Needed: the piece that ties a floor pad to its stem, 4,000 a year. A bed trainer stands on four such pads during training and rolls on castors otherwise.

- The pad is a steel plate, 100 × 54 × 6.35 mm, with rubber below.
- The stem is a threaded M12 rod that stands upright on the middle of the plate. Its end carries the weight, up to 500 N.
- The piece keeps the stem upright and lifts the pad with it. A fitter must be able to take the pad off with a spanner.
- When raised, the front pads' pieces enter a window of 41 × 47 mm, the longer side across the pad. Everything on the piece must pass it.
- The structure above begins 26.6 mm over the plate.
- Wet floors and cleaning fluid.

The weight goes straight from the stem into the plate, so this piece only guides and holds. A block sawn from S235 flat bar does it: 25.4 × 28.6 mm and 21.5 high, welded to the pad and zinc plated with it. That height gives the stem a long guide and stays 5 mm under the structure above.

The stem drops into a plain 12.2 mm hole. An M10 bolt from the side presses on it and comes loose with one socket spanner. I tap that hole on the wider axis, where 8.2 mm of steel lie between the outer face and the stem's hole, about five turns of thread. It sits 11.65 mm up, near the middle of the guide. So close over the plate there is no room for the jaws of an open spanner, about 35 mm across; the head takes a 16 mm socket, at most 23 mm across outside.

With a 10 mm bolt the head ends 22.4 mm from the middle, inside the window's 23.5.

The model, in build123d:

```python
"""Pad block. Takes the stem, which a bolt in its side holds."""

import math
from build123d import *

PLATE_6 = 6.35
PAD_SOLE = 2
PAD_BLOCK = (25.4, 28.575, 21.5)  # length, width, height
PAD_BOLT_Z = 20
Y = Vector(0, 1, 0)
Z = Vector(0, 0, 1)
CUT = Mode.SUBTRACT


def sin(degrees):
    return math.sin(math.radians(degrees))


def tan(degrees):
    return math.tan(math.radians(degrees))


def at(origin, way=Z, x_dir=None):
    return Location(Plane(origin, x_dir=x_dir, z_dir=way))


def outline(*corners):
    """A face through corners (x, y); a third number rounds the corner, or chamfers it if negative."""
    points, ends = [Vector(*c[:2]) for c in corners], []
    for k, (corner, point) in enumerate(zip(corners, points)):
        size = corner[2] if len(corner) > 2 else 0
        back, on = (points[k - 1] - point).normalized(), (points[(k + 1) % len(points)] - point).normalized()
        half = back.get_angle(on) / 2
        reach = size / tan(half) if size > 0 else -size
        crown = point + (back + on).normalized() * (size / sin(half) - size) if size > 0 else None
        ends.append((point + back * reach, crown, point + on * reach))
    edges = []
    for (start, crown, end), following in zip(ends, ends[1:] + ends[:1]):
        if crown is not None:
            edges.append(Edge.make_three_point_arc(start, crown, end))
        elif (end - start).length > 1e-6:
            edges.append(Edge.make_line(start, end))
        if (following[0] - end).length > 1e-6:
            edges.append(Edge.make_line(end, following[0]))
    face = Face(Wire(edges))
    return face if face.normal_at().Z > 0 else -face


def panel(x0, x1, y0, y1, radius=0):
    return outline((x0, y0, radius), (x1, y0, radius), (x1, y1, radius), (x0, y1, radius))


def prism(face, start, end, mode=Mode.ADD, plane=Plane.XY, taper=0):
    """Extrudes a face from start to end along the plane's normal."""
    face = face if end > start else -face
    extrude(plane.offset(start) * face, abs(end - start), taper=taper, mode=mode)


def rod(origin, way, diameter, length, mode=Mode.ADD):
    with Locations(at(origin, way)):
        Cylinder(diameter / 2, length, align=(Align.CENTER, Align.CENTER, Align.MIN), mode=mode)


def hole(origin, way, diameter, depth, blind=False):
    rod(origin, way, diameter, depth, CUT)
    if blind:
        with Locations(at(Vector(origin) + Vector(way).normalized() * depth, way)):
            Cone(diameter / 2, 0, diameter / 2 / tan(59), align=(Align.CENTER, Align.CENTER, Align.MIN), mode=CUT)


def holes(places, diameter, thickness):
    for place in places:
        hole((*place, 0), Z, diameter, thickness)


PAD_TOP = PAD_SOLE + PLATE_6

length, width, height = PAD_BLOCK
with BuildPart() as part:
    prism(panel(-length / 2, length / 2, -width / 2, width / 2), 0, height)
    holes([(0, 0)], 12.2, height)
    hole((0, -width / 2, PAD_BOLT_Z - PAD_TOP), Y, 10, width / 2)

result = part.part
```
